Between a drone's metal frame plate and its soft-skinned battery goes a piece that the pack slides on and that locks it in; it must release to one fingertip. Datum: the rotors' centre on the plate's top (mm; y aft, z up). The pack, 24 x 60 x 16 and 45 g, enters from the tail and ends at y = 51; a knock may throw it aft with 20 N. A tunnel stands on this piece with its underside at z = 1.9. Its walls lie between x = 13.1 and 14.2 and have slots, open below: from y = 50.7 to 53.1 at their top, 3.7 above that level, widening to 50.4 to 53.9 at the foot. M2 screws clamp both at (±16.2, -7) and (±16.2, 12). Aft of y = 36 the plate is open for 17.6 across the middle. Some 20,000 a year, used at -20 to 60 °C.

Floor and latch can be one PC-ABS moulding, because the plate is open just where a spring tongue needs to sink.

The tongue is 16.8 mm wide and 1.2 mm thick, rooted at y = 28. With a modulus of 2,300 MPa, a push of 2.7 N at 34 mm lowers the barb, 23 mm from the root, by 2.7 x 23² x (3 x 34 - 23) / (6 x 2,300 x 2.42) = 3.4 mm. That is the barb's full height. A sloped back lets the pack push it down on entry.

The tongue should not carry the crash load. So the barb's ends run out as a bolt into the tunnel's slots. At 10 N an end and a 5.2 mm lever, the bolt's root sees about 23 MPa.

The sliding skin is 1.2 mm thick on a 0.7 mm rim, hollow beneath. The core reaches up into the barb, so the mould needs no slides.

The part in build123d (millimetres):

```python
"""Battery floor, drawn with the plate's top at z = 35. The pack slides on it, clear of the plate. Its tail is the latch, which 3 N on the lip sinks; the barb's ends are a bolt that bears in the holder's walls"""

from math import radians, tan
from build123d import *

PLATE_Z, PLATE_T = 33, 2
DECK = PLATE_Z + PLATE_T
M2_CLEAR = 2.2
BOSS_D = 4.2
DRAFT = 1
BATTERY = (24, 60, 16)
BATTERY_Y = 21
BATTERY_FRONT, BATTERY_END = BATTERY_Y - BATTERY[1] / 2, BATTERY_Y + BATTERY[1] / 2
BAY_PLAY = 1.5  # in width and height; the bay takes packs of 23 to 25 by 58 to 61.5 by 15 to 17
FLOOR_T, FLOOR_RIB, FLOOR_SOLID, FLOOR_RAMP = 1.2, 0.7, 18, 4
BATTERY_Z = DECK + FLOOR_RIB + FLOOR_T
CEILING = BATTERY_Z + BATTERY[2] + BAY_PLAY
FOAM = (12, 10, 6)
FRONT_SQUEEZE = 1.8
HOLDER_WALL = 1.1
HOLDER_LEAN = (CEILING - BATTERY_Z) * tan(radians(DRAFT))
HOLDER_HALF = (BATTERY[0] + BAY_PLAY) / 2 + HOLDER_LEAN + HOLDER_WALL
HOLDER_FRONT = BATTERY_FRONT - FOAM[2] + FRONT_SQUEEZE - HOLDER_LEAN / 2 - HOLDER_WALL
FLANGE_X = 16.2
FLANGE_Y = (-7, 12)
LATCH_W, LATCH_ROOT, LATCH_SLIT, LATCH_BARB, LATCH_PLAY = 16.8, 28, 1.2, 3.4, 0.3
LATCH_LAND, LATCH_RAMP, LATCH_LIP = 3.3, 6, 2.5
BOLT_T, BOLT_DEPTH, BOLT_SWING = 1.6, 2, 12  # the barb's two ends, which bear in the holder's walls; they tip so far as the latch sinks


def outline(plane, corners):
    with BuildSketch(plane) as sketch:
        with BuildLine():
            Polyline(*corners, close=True)
        make_face()
    return sketch.sketch


def both_ways(half):
    """An outline from its right half."""
    return [*half, *[(-u, v) for u, v in reversed(half)]]


HOLDER_SCREWS = [(s * FLANGE_X, y) for s in (1, -1) for y in FLANGE_Y]


def latch_barb(inset=0):
    """A wedge with a square face behind the pack and a long lead-in, or the core in it."""
    top, foot = BATTERY_Z + LATCH_BARB, BATTERY_END + LATCH_LAND + LATCH_RAMP
    with BuildPart() as barb:
        with BuildSketch(Plane.XY.offset(BATTERY_Z - FLOOR_T)):
            with Locations((0, BATTERY_END + inset)):
                Rectangle(LATCH_W - 2 * inset, foot - BATTERY_END - inset, align=(Align.CENTER, Align.MIN))
        extrude(amount=FLOOR_T + LATCH_BARB - inset, taper=DRAFT if inset else 0)
        split(bisect_by=Plane((0, foot, BATTERY_Z), z_dir=(0, top - BATTERY_Z, LATCH_RAMP)).offset(-inset), keep=Keep.BOTTOM)
    return barb.part


def bolt_underside():
    return Plane(Location((0, BATTERY_END, BATTERY_Z + LATCH_BARB - BOLT_T), (BOLT_SWING, 0, 0)))


end, under = BATTERY_END - 2 * LATCH_PLAY, BATTERY_Z - FLOOR_T
with BuildPart() as bolt:
    inner = HOLDER_HALF - HOLDER_WALL
    plan = [(HOLDER_HALF, BATTERY_END), (HOLDER_HALF, BATTERY_END + BOLT_DEPTH), (inner - LATCH_PLAY, BATTERY_END + BOLT_DEPTH), (LATCH_W / 2, BATTERY_END + LATCH_LAND)]
    extrude(outline(Plane.XY.offset(BATTERY_Z + LATCH_BARB), both_ways(plan)), BOLT_T, dir=(0, 0, -1))
    split(bisect_by=bolt_underside(), keep=Keep.TOP)
with BuildPart() as floor:
    with BuildSketch(Plane.XY.offset(DECK)):
        with Locations((0, HOLDER_FRONT)):
            Rectangle(2 * HOLDER_HALF, end - HOLDER_FRONT, align=(Align.CENTER, Align.MIN))
        with Locations(*HOLDER_SCREWS):
            Circle(BOSS_D / 2)
        with Locations(*[(0, y) for y in FLANGE_Y]):
            Rectangle(2 * FLANGE_X, BOSS_D)
        with Locations(*HOLDER_SCREWS):
            Circle(M2_CLEAR / 2, mode=Mode.SUBTRACT)
        with Locations((0, end)), GridLocations(LATCH_W + LATCH_SLIT, 0, 2, 1):
            SlotOverall(2 * (end - LATCH_ROOT), LATCH_SLIT, rotation=90, mode=Mode.SUBTRACT)
    extrude(amount=BATTERY_Z - DECK)
    with BuildSketch(Plane.XY.offset(DECK)):  # hollow underneath, but for a rim, the latch's root and the ramp
        for width, front, rear in ((BATTERY[0], HOLDER_FRONT + FLOOR_T, LATCH_ROOT - FLOOR_SOLID), (BATTERY[0], LATCH_ROOT, end - FLOOR_RAMP), (LATCH_W + LATCH_SLIT, LATCH_ROOT, end)):
            with Locations((0, (front + rear) / 2)):
                Rectangle(width, rear - front)
    extrude(amount=FLOOR_RIB, mode=Mode.SUBTRACT)
    ramp = [(end - FLOOR_RAMP, BATTERY_Z), (end, DECK + FLOOR_T), (end, BATTERY_Z)]
    extrude(outline(Plane.YZ, ramp), HOLDER_HALF - HOLDER_WALL - LATCH_PLAY, both=True, mode=Mode.SUBTRACT)
    with BuildSketch(Plane.XY.offset(under)) as tongue:
        with Locations((0, end - FLOOR_RAMP)):
            Rectangle(LATCH_W, BATTERY_END + LATCH_LAND + LATCH_RAMP + LATCH_LIP - end + FLOOR_RAMP, align=(Align.CENTER, Align.MIN))
        fillet(tongue.vertices().group_by(Axis.Y)[-1], LATCH_LIP - 0.5)
    extrude(amount=FLOOR_T)
    add([latch_barb(), bolt.part])
    add(latch_barb(FLOOR_T), mode=Mode.SUBTRACT)

result = floor.part
```
